Two small gearmotors in a robot, one turning its claw and one its camera, each need a pinion on the shaft. One pinion should serve both.

- Mating gears: 44 teeth, module 1, 20 degrees, straight, 10 mm wide, at 32 mm centres. One is steel, the other brass.
- Measured from the face of the motor's mounting plate, the gear's teeth lie from 8 to 18 mm.
- The motor shaft is 8 mm thick and stands 17 mm out of that face, with a 2 × 2 mm parallel key that lies from 2 to 16 mm.
- Peak torque on the motor shaft is 8.1 N m at the claw, in both directions, and less at the camera.
- The camera must not wander, so play should be small.
- 80 pieces a year.

Centres of 32 mm at module 1 leave 20 teeth for the pinion. The claw sets the strength: 8.1 N m at a 10 mm radius is 810 N on a tooth. With a form factor of 0.32 the root sees 810 / (10 × 1 × 0.32) = 253 MPa. As the load keeps reversing, that rules out brass and aluminium, so it is 42CrMo4, turned, hobbed and blackened.

The teeth start 8 mm from the plate. I fill that distance with a 16 mm hub, 7 mm long, which leaves 1 mm of air at the plate. The hub also gives a place for an M3 set screw clear of the teeth. The screw presses on the key, so it holds the pinion along the shaft without marking it, and it ends just below the hub's surface. The keyway is broached through. Between it and the tooth roots 3.6 mm of steel remain. The teeth are thinned by 0.06 mm for backlash.

The model, in CadQuery:

```python
"""Pinion. Z = 0 is the hub's end, 1 mm from the face of the motor's mounting plate; Z points away from the motor."""

from math import acos, cos, degrees, pi, radians, sin, tan
import cadquery as cq


def polar(r, angle):
    return r * cos(radians(angle)), r * sin(radians(angle))


def gear_section(module, teeth, backlash, z0):
    """Involute teeth of 20 degrees, one of them on +X."""
    pitch = module * teeth / 2
    pressure = radians(20)
    base, tip, root = pitch * cos(pressure), pitch + module, pitch - 1.25 * module
    foot = max(base, root)
    middle = (foot + tip) / 2

    def half(r):
        roll = acos(min(base / r, 1))
        return degrees(pi / 2 / teeth - backlash / 2 / pitch + tan(pressure) - pressure - tan(roll) + roll)

    section = cq.Workplane("XY", origin=(0, 0, z0)).moveTo(*polar(root, -half(root)))
    for a in (360 * k / teeth for k in range(teeth)):
        if foot > root:
            section = section.lineTo(*polar(foot, a - half(foot)))
        section = section.threePointArc(polar(middle, a - half(middle)), polar(tip, a - half(tip)))
        section = section.threePointArc(polar(tip, a), polar(tip, a + half(tip)))
        section = section.threePointArc(polar(middle, a + half(middle)), polar(foot, a + half(foot)))
        if foot > root:
            section = section.lineTo(*polar(root, a + half(root)))
        section = section.threePointArc(polar(root, a + 180 / teeth), polar(root, a + 360 / teeth - half(root)))
    return section.close()


SHAFT = 8
# DIN 6885: floor of the seat and top of the hub's way, from the axis
KEY_WIDTH = 2
KEY_HEIGHT = 2
KEY_FLOOR = 2.8
KEY_TOP = 5
SPUR_MODULE = 1
PINION_TEETH = 20
SPUR_FACE = 10
SPUR_BACKLASH = 0.06
PINION_HUB = 7
PINION_HUB_D = 16
PINION_LENGTH = PINION_HUB + SPUR_FACE
SCREW_D = 3
SCREW_LENGTH = 3
SCREW_SEAT = KEY_FLOOR + KEY_HEIGHT + SCREW_LENGTH

teeth = gear_section(SPUR_MODULE, PINION_TEETH, SPUR_BACKLASH, PINION_HUB).extrude(SPUR_FACE)
bore = cq.Workplane("XY").circle(SHAFT / 2).extrude(PINION_LENGTH)
keyway = cq.Workplane("XY").box(KEY_TOP, KEY_WIDTH, PINION_LENGTH, centered=(False, True, False))
screw_hole = (
    cq.Workplane("YZ", origin=(SCREW_SEAT - SCREW_LENGTH - 2, 0, PINION_HUB / 2))
    .circle(SCREW_D / 2)
    .extrude(SCREW_LENGTH + 3)
)

result = (
    cq.Workplane("XY")
    .circle(PINION_HUB_D / 2)
    .extrude(PINION_HUB)
    .union(teeth)
    .cut(bore)
    .cut(keyway)
    .cut(screw_hole)
)
```
